Eight equal spacers hang an equipment deck under a drone's body.

- Hold the deck's upper face 100 mm below the body plate's lower face. The plate is 2.5 mm thick, the deck 1.5 mm. Both have 3.2 mm holes for M3 x 8 screws, put in from outside.
- They stand in two rows, 40 mm to each side of the centre line, with pairs 18 mm apart. A battery 48 mm wide slides in between the rows.
- Deck, computer and payload weigh about 1 kg together. At 3 g that is some 30 N, down or sideways, shared by all eight.
- The deck comes off often for users' equipment, so the threads must last.
- Low mass; dry outdoor use.
- 1,600 a year.

Sideways load bends the spacers. Each spacer takes about 3.7 N and is held at both ends, so it bends with 3.7 × 50 = 185 N mm. At the threaded end of a 5.5 mm rod that is about 12 MPa, a small load for 6061. The diameter therefore follows from the thread: 5.5 mm leaves 1.25 mm of wall round M3. It also leaves more than 13 mm to the battery.

The part is a plain round bar, turned to 100 mm, with the outer edges broken by 0.3 mm. Both ends have M3 threads 7.5 mm deep. The screws enter 5.5 mm at the plate and 6.5 mm at the deck, so neither bottoms. The tap drill goes 1.2 mm deeper at full diameter, for the tap's lead. Red anodising protects the surface.

The model, in OpenSCAD:

```openscad
// Standoff.

$fn = 96;

PITCH = 0.5; // M3
THREAD_DEPTH = 7.5;
DRILL_PAST = 1.2; // full diameter of the tap drill under a blind thread
DRILL_POINT = 140;
STANDOFF_D = 5.5;
STANDOFF_L = 100;
CHAMFER = 0.3;
thread = 3;
eps = 0.01;

// A blind thread down from z = 0, with its tap drill's hole and point.
module tap_hole(d, depth = THREAD_DEPTH) {
    core = (d - PITCH) / 2;
    floor_z = -depth - DRILL_PAST;
    rotate_extrude()
        polygon([
            [0, eps],
            [d / 2, eps],
            [d / 2, -depth],
            [core, -depth],
            [core, floor_z],
            [0, floor_z - core / tan(DRILL_POINT / 2)]
        ]);
}

module pillar(d, length) {
    r = d / 2;
    rotate_extrude()
        polygon([
            [0, 0],
            [r - CHAMFER, 0],
            [r, CHAMFER],
            [r, length - CHAMFER],
            [r - CHAMFER, length],
            [0, length]
        ]);
}

difference() {
    pillar(STANDOFF_D, STANDOFF_L);
    translate([0, 0, STANDOFF_L]) tap_hole(thread);
    rotate([180, 0, 0]) tap_hole(thread);
}
```
